A plane's iron and chipbreaker are held on their bed by this cap, which must come off without tools once its cam is open. Measured up the bed from the edge, with heights square to the bed, it presses with 400 N on a flat crest at height 7, from 8.5 to 13 mm and shifting 3.5 mm down and 1 mm up; it hooks under a 1/4 inch screw at 55.5 mm, whose 10.5 mm head has its underside at height 16, and carries a 10 mm wide cam on a 3 mm dowel pin at 103.5 mm, height 15, which pushes it away from the bed with another 400 N. A leaf spring 14 mm wide is riveted underneath at 73 mm, height 9.5, with a 3 mm rivet; the chipbreaker's back lies at height 4, and 3,000 caps a year go to dry workshops.

The cap is a beam resting on the screw head, with 400 N at both ends. Ductile iron is sand cast to its tapered shape, milled underneath, and polished and nickel plated, as hands touch it daily.

A keyhole frees it: 11.5 mm wide to pass the head, then a 6.6 mm slot that hooks under it after 12 mm of sliding. Under the head the iron is 7 mm thick. Bending there is 400 N × 47 mm on about 250 mm³, or 75 MPa.

The nose is 50 mm wide, to press across the iron. It is ground to a 0.4 mm edge with a 2 mm land behind it and a relief after that, so that the edge lies on the crest and shavings find no gap. At the other end, a fork 10.4 mm wide takes the cam, and the pin's hole is 2.97 mm for a press fit. A shallow channel keeps the leaf straight.

The model, in CadQuery:

```python
"""Lever cap."""

from math import radians, tan
import cadquery as cq

IN = 25.4
QUARTER = (IN / 4, IN / 28)
IRON_T = 2
STOCK = 1.5
CAP_SCREW_AT = 55.5
PIN_D = 3
PIN_SEAT = 2.97
IRON_W = 50.8
ARCH_H = 5
CAP_NOSE, CAP_END, CAP_UNDER, CAP_SEAT, NOSE_END = 8.5, 108.5, 9, 16, 18
NOSE_T, NOSE_BEVEL, NOSE_LAND, NOSE_RELIEF = 0.4, 45, 2, 0.4  # the thin edge lies on the crest, and leaves no gap for shavings
CAP_PLAN = [(CAP_NOSE, 25), (47, 25, 3), (65, 12, 35), (CAP_END, 10.3)]
CAP_BACK = [(CAP_NOSE, 9), (14, 12, 15), (29, 15, 100), (CAP_END, 19.7, 2.5)]
KEY_D, KEY_SLOT_W, KEY_STEP = 11.5, 6.6, 12
CAM_AT = 103.5
CAM_Z = 15
FORK_SLOT_W = 10.4
FORK_ROOT = 95.5
LEAF_W = 14
LEAF_FROM = 67
LEAF_SINK = 0.5
LEAF_RIVET_AT = 73


def outline(corners):
    """A polygon whose corners (x, y, radius) are rounded."""
    points = [c[:2] for c in corners]
    sketch = cq.Sketch().polygon(points + points[:1])
    for x, y, r in (c for c in corners if len(c) == 3):
        sketch = sketch.reset().vertices(cq.selectors.NearestToPointSelector((x, y, 0))).fillet(r)
    return sketch.reset()


def both_sides(half):
    """The corners of one side, followed by their mirror image in the x axis."""
    return half + [(x, -y, *r) for x, y, *r in reversed(half) if y]


KEY_END = CAP_SCREW_AT + QUARTER[0] / 2  # the keyhole's narrow end lies against the screw
LEAF_SEAT = CAP_UNDER + LEAF_SINK
NOSE_Z = IRON_T + ARCH_H


def cap_casting():
    """The cap with stock on its flat underside."""
    under = NOSE_Z - STOCK
    plan = (
        cq.Workplane("XY", origin=(0, 0, under))
        .placeSketch(outline(both_sides(CAP_PLAN)[::-1]))
        .extrude(16, taper=1.5)
    )
    side = (
        cq.Workplane("XZ")
        .placeSketch(outline([(CAP_NOSE, under), (CAP_END, under), *CAP_BACK[::-1]]))
        .extrude(IRON_W, both=True)
    )
    return plan.intersect(side)


# underside, relieved behind the edge; bevel of the nose
land, relief, tip = CAP_NOSE + NOSE_LAND, NOSE_Z + NOSE_RELIEF, NOSE_Z + NOSE_T
underside = (
    cq.Workplane("XZ")
    .placeSketch(outline([(0, 0), (0, NOSE_Z), (land, NOSE_Z), (land, relief), (NOSE_END, relief), (NOSE_END, CAP_UNDER, 1.5), (CAP_END + 1, CAP_UNDER), (CAP_END + 1, 0)]))
    .extrude(IRON_W, both=True)
)
bevel = (
    cq.Workplane("XZ")
    .polyline([(CAP_NOSE, tip), (CAP_NOSE + (CAP_SEAT - tip) / tan(radians(NOSE_BEVEL)), CAP_SEAT), (CAP_NOSE, CAP_SEAT)])
    .close()
    .extrude(IRON_W, both=True)
)

# keyhole
keyhole = (
    cq.Workplane("XY")
    .moveTo(CAP_SCREW_AT - KEY_STEP, 0)
    .circle(KEY_D / 2)
    .extrude(25)
    .moveTo(KEY_END - (KEY_STEP + 5) / 2, 0)
    .slot2D(KEY_STEP + 5, KEY_SLOT_W)
    .extrude(25)
)

# fork for the cam
fork = (
    cq.Workplane("XY", origin=(FORK_ROOT, 0, 0))
    .box(20, FORK_SLOT_W, 25, centered=(False, True, False))
    .edges("|Z")
    .fillet(2)
)

# seat for the screw's head
seat = (
    cq.Workplane("XY", origin=(CAP_SCREW_AT - KEY_STEP / 2, 0, CAP_SEAT))
    .slot2D(KEY_STEP + KEY_D, KEY_D)
    .extrude(5)
)

# channel that keeps the leaf straight
channel = (
    cq.Workplane("XY", origin=(LEAF_FROM - 2, 0, CAP_UNDER))
    .box(50, LEAF_W + 0.4, LEAF_SINK, centered=(False, True, False))
    .edges("|Z")
    .fillet(3)
)

cam_pin = cq.Workplane("XZ", origin=(CAM_AT, 0, CAM_Z)).circle(PIN_SEAT / 2).extrude(IRON_W / 2, both=True)
leaf_rivet = cq.Workplane("XY", origin=(LEAF_RIVET_AT, 0, LEAF_SEAT)).circle(PIN_D / 2).extrude(5)

result = (
    cap_casting()
    .cut(underside)
    .cut(bevel)
    .cut(keyhole)
    .cut(fork)
    .cut(seat)
    .cut(channel)
    .cut(cam_pin)
    .cut(leaf_rivet)
)
```
